A joint's output shaft, 25 mm across, ends 0.2 mm below the face of its outer ball bearing, whose inner ring measures 25 to 31 mm. This part closes the shaft's end and keeps the shaft from being drawn through the bearing by the gear's thrust, up to 1.2 kN. The shaft has two M4 threads, 8.5 mm either side of its axis. An angle sensor board sits 7 mm above the bearing's face and reads a 6 × 3 mm magnet, magnetised across, that must turn with the shaft on its axis. Yearly number: 320, in a dry, covered space.

One disc does both jobs. It is 30 mm across, so it bears on the inner ring and stays inside that ring's 31 mm edge. Because the shaft stops 0.2 mm short, the cap clamps the ring and not the shaft.

It is 4 mm thick, which leaves 3 mm to the sensor board. The M4 screws are countersunk to keep that gap free, and each takes 600 N of the thrust.

The magnet is glued into a central seat, 6.1 mm wide and 3 deep, so it ends flush and 1 mm of floor remains under it. About 1 mm of metal stands between the seat and each screw head.

303 stainless is practically non-magnetic, so it does not short the magnet's field as plain steel would. The disc is turned; seat and screw holes follow on the mill.

The part in OpenSCAD (millimetres):

```openscad
// Shaft cap.

$fn = 96;

SCREW = 4;
CLEAR = 4.5;  // ISO 273 medium
SINK = 2.24;  // head of ISO 10642, in diameters
CAP_D = 30;
CAP_T = 4;
MAGNET_SEAT = 6.1;
MAGNET_DEPTH = 3;
CAP_SCREWS = [[0, -8.5], [0, 8.5]];
eps = 0.01;

// Clearance hole for a countersunk screw, down from z = 0.
module sunk_hole(depth) {
    sink_depth = (SINK - 1) * SCREW / 2;

    translate([0, 0, -depth - eps])
        cylinder(d = CLEAR, h = depth + 2 * eps);
    translate([0, 0, -sink_depth])
        cylinder(r1 = SCREW / 2, r2 = SINK * SCREW / 2 + eps, h = sink_depth + eps);
}

difference() {
    cylinder(d = CAP_D, h = CAP_T);

    translate([0, 0, CAP_T - MAGNET_DEPTH])
        cylinder(d = MAGNET_SEAT, h = MAGNET_DEPTH + eps);

    for (p = CAP_SCREWS)
        translate([p[0], p[1], CAP_T])
            sunk_hole(CAP_T);
}
```
